- Holds the tops of three blade posts on a folding drone propeller and keeps the blades on them.
- Datum: the rotor axis.
- Posts: 10 mm diameter, 42 mm from the axis, 120° apart, each with an M5 thread in its top.
- On each blade lies a plastic washer 18 mm across. The post's top stands 1 mm above it.
- Three M4 screws with 7 mm heads sit lower down on a 35 mm circle, midway between the posts. They are fitted last, through this part.
- Each post top is pulled outward with 800 N at full speed, and each blade lifts with 43 N.
- It spins at 3,750 rpm in spray mist, so low mass counts.
- 1,200 a year.

Three equal outward pulls balance each other in a closed ring, so the plate is a ring with three lobes. I laser cut it from 3 mm 7075 sheet and mill the seats.

The bore is 44 mm. The M4 heads reach out to a radius of 21 mm, so they pass through it with 1 mm to spare. The ring is 6 mm wide.

Its weakest section is midway between two lobes. Bending there is 0.1 × 800 N × 25 mm = 2,000 N mm on 18 mm³, and with the ring's tension the total is about 137 MPa. 7075-T6 bears over three times that.

The lobes are 18 mm wide, the same as the plastic washers, so they press on all of each washer. Under each lobe a seat 10.1 mm across and 1 mm deep takes the post's top, so the pull goes into the seat's wall and not into the M5 screw. Fillets of 6 mm blend the lobes into the ring.

CAD program (CadQuery, mm):

```python
"""Tie plate."""

import math
import cadquery as cq

CLEAR = {3: 3.4, 4: 4.5, 5: 5.5}  # clearance holes, ISO 273 medium
BLADE_PIVOT_R = 42
BLADES = 3
HUB_BLEND = 6
TIE_T, TIE_LOBE_R, TIE_RING, TIE_SEAT = 3, 9, (22, 28), (10.1, 1)  # the posts' tops are screwed into seats of the tie plate


def star(radius, lobe, thickness):
    """A disc with an arm out to each blade pivot."""
    body = cq.Workplane("XY").circle(radius).extrude(thickness)
    arm = (
        cq.Workplane("XY")
        .center(BLADE_PIVOT_R / 2, 0)
        .slot2D(BLADE_PIVOT_R + 2 * lobe, 2 * lobe)
        .extrude(thickness)
    )
    for i in range(BLADES):
        body = body.union(arm.rotate((0, 0, 0), (0, 0, 1), i * 360 / BLADES))
    return (
        body.edges("|Z")
        .filter(lambda e: abs(math.hypot(e.Center().x, e.Center().y) - radius) < 0.01)
        .fillet(HUB_BLEND)
    )


pivots = cq.Workplane("XY").polarArray(BLADE_PIVOT_R, 0, 360, BLADES)

plate = (
    star(TIE_RING[1], TIE_LOBE_R, TIE_T)
    .cut(cq.Workplane("XY").circle(TIE_RING[0]).extrude(TIE_T))
    .cut(pivots.circle(CLEAR[5] / 2).extrude(TIE_T))
    .cut(
        cq.Workplane("XY")
        .polarArray(BLADE_PIVOT_R, 0, 360, BLADES)
        .circle(TIE_SEAT[0] / 2)
        .extrude(TIE_SEAT[1])
    )
)

result = plate
```
